Top plate of a lamp tower's frame; 60 a year. Datum: tower axis, angles from the handle.

**Below:** a tube flange, 262 across, with six M8 threads on 235 from 30° and 6 mm dowels at 0 and 180°. Sixteen lamp collars, 70 across, at radius 217, at 12.75, 34.25, 55.75 and 77.25° per quarter, with M4 threads 31.5 in and out radially. Lamp rings, 54.4 across, pass through.

**Above, screwed on:** lamp springs (M4, radius 169.5, at each lamp); cover (M4, 214, every 45°); lid pillars (M5, 226, at 23.5 and 66.5° per quarter); fan plate (M5, 148, at 60, 120, 240, 300°), its unit 194 wide, hanging down the tube; connector (M4 at x ±18, y 183).

**Through:** M20 gland (168, 45°); M5 earth (118, 45°); clearance for screw heads at x −142, y ±54.

Four 16 mm posts stand at 246, at 0, 90, 180 and 270°. Each spring lifts with 13 N. A hard pull on the handle puts 4.2 N·m into each of two pillars.

One flat plate can locate all of these, so it is laser-cut from 5 mm 6061-T6, drilled and tapped in a jig, and anodised. Five millimetres gives an M4 screw seven threads and an M5 six.

The plate's 236 mm radius clears the posts by 2 mm. The outer collar screws lie at 248.5 mm, beyond that edge, so a lobe of 39 mm radius grows round each lamp. Lamp holes are 55.8 mm, with a 0.8 mm lead-in on top for the rings. The central opening is 208 mm, for the hanging unit.

One dowel hole is round and the other slotted, so the second pin only stops rotation and does not fight the first.

The worst load is a pillar's 4.2 N·m, on the 25 mm bridge between two lamp holes: 4,200/104 = 40 MPa. Outline and central opening are chamfered for the fitter's hands.

The model, in CadQuery:

```python
"""Carrier."""

import math
import cadquery as cq

LAMP_R = 217
LAMP_PITCH = 21.5  # degrees within a group
OUTRIGGERS = (0, 90, 180, 270)
GROUPS = [a + 45 for a in OUTRIGGERS]
LAMPS = [g + (k - 1.5) * LAMP_PITCH for g in GROUPS for k in range(4)]
CLEAR = {3: 3.4, 4: 4.5, 5: 5.5, 8: 9}
DOWEL_SLIP = 6.1
EDGE_BREAK = 0.5
CARRIER_T = 5
CARRIER_R = 236
CARRIER_LOBE_R = 39
CARRIER_OPENING = 208
CARRIER_LAMP_D, CARRIER_LEAD_IN = 55.8, 0.8
FLANGE_PCD = 235
FLANGE_BOLTS, FLANGE_DOWELS, DOWEL_SLOT = range(30, 360, 60), (0, 180), 2  # the flanges are faced, drilled and reamed after welding
CORD_ANGLE, CORD_R, EARTH_R = 45, 168, 118  # the mains cord's gland, and the earth stud further in at the same angle
CUP_SCREW_R = 31.5
SPRING_SCREW = 169.5
CROWN_SCREW_R = 214
CROWN_SCREWS = range(0, 360, 45)
SPACER_R = 226
SPACERS = [g + s * LAMP_PITCH for g in GROUPS for s in (-1, 1)]
LID_SOCKET_R, LID_SOCKET_ANGLE, LID_SOCKET_HOLES = 183, OUTRIGGERS[1], 36  # on the carrier: one plug takes the lid's controls and its earth
FAN_PLATE_SCREW_R = 148
FAN_PLATE_SCREWS = (60, 120, 240, 300)
CONTROLLER_X = -106
CONTROLLER_HOLES = (72, 108)
GLAND_HOLE = 20.4


def polar(r, angle):
    return (r * math.cos(math.radians(angle)), r * math.sin(math.radians(angle)))


def turned(point, angle):
    """A point of the plan, turned about the tower's axis."""
    c, s = math.cos(math.radians(angle)), math.sin(math.radians(angle))
    return (point[0] * c - point[1] * s, point[0] * s + point[1] * c)


def grid(width, height):
    return [(sx * width / 2, sy * height / 2) for sx in (-1, 1) for sy in (-1, 1)]


COLLAR_SCREWS = [turned((LAMP_R + s * CUP_SCREW_R, 0), a) for a in LAMPS for s in (-1, 1)]
CORE_BOLTS = [polar(FLANGE_PCD / 2, a) for a in FLANGE_BOLTS]
CORE_DOWELS = [polar(FLANGE_PCD / 2, a) for a in FLANGE_DOWELS]
CORD_AT = polar(CORD_R, CORD_ANGLE)
EARTH_AT = polar(EARTH_R, CORD_ANGLE)
STANDOFFS = [(CONTROLLER_X + x, y) for x, y in grid(*CONTROLLER_HOLES)]
LID_SOCKET_SCREWS = [turned((LID_SOCKET_R, s * LID_SOCKET_HOLES / 2), LID_SOCKET_ANGLE) for s in (-1, 1)]
CARRIER_TAPS = {4: [polar(SPRING_SCREW, a) for a in LAMPS] + [polar(CROWN_SCREW_R, a) for a in CROWN_SCREWS] + LID_SOCKET_SCREWS, 5: [polar(FAN_PLATE_SCREW_R, a) for a in FAN_PLATE_SCREWS]}


def carrier_blank():
    ring = (
        cq.Workplane("XY")
        .circle(CARRIER_R)
        .circle(CARRIER_OPENING / 2)
        .extrude(CARRIER_T)
        .faces("<Z or >Z")
        .edges()  # outline and central opening
        .chamfer(EDGE_BREAK)
    )
    lobe = (
        cq.Workplane("XY")
        .center(-LAMP_R, 0)
        .circle(CARRIER_LOBE_R)
        .extrude(CARRIER_T)
        .faces("<Z or >Z")
        .edges()
        .chamfer(EDGE_BREAK)
    )
    blank = ring.rotate((0, 0, 0), (0, 0, 1), LAMPS[0])  # the ring's seam lies under a lobe
    for a in LAMPS:
        blank = blank.union(lobe.rotate((0, 0, 0), (0, 0, 1), a + 180))
    return blank


def dowel_slot():
    """The second dowel only keeps the carrier from turning."""
    return (
        cq.Workplane("XY")
        .center(*CORE_DOWELS[1])
        .slot2D(DOWEL_SLOT + DOWEL_SLIP, DOWEL_SLIP)
        .extrude(CARRIER_T)
    )


carrier = (
    carrier_blank()
    .faces(">Z")
    .workplane(origin=(0, 0, CARRIER_T))
    .pushPoints([polar(LAMP_R, a) for a in LAMPS])
    .cskHole(CARRIER_LAMP_D, CARRIER_LAMP_D + 2 * CARRIER_LEAD_IN, 90)
    .pushPoints(CORE_BOLTS)
    .hole(CLEAR[8])
    .pushPoints([polar(SPACER_R, a) for a in SPACERS])
    .hole(CLEAR[5])
    .pushPoints(STANDOFFS[:2])
    .hole(CLEAR[8])  # clears two screw heads under the fan plate
    .pushPoints([EARTH_AT])
    .hole(CLEAR[5])
    .pushPoints([CORD_AT])
    .hole(GLAND_HOLE)
)

for d, points in [(CLEAR[4], COLLAR_SCREWS), (DOWEL_SLIP, CORE_DOWELS[:1]), *CARRIER_TAPS.items()]:
    carrier = carrier.pushPoints(points).hole(d)

result = carrier.cut(dowel_slot())
```
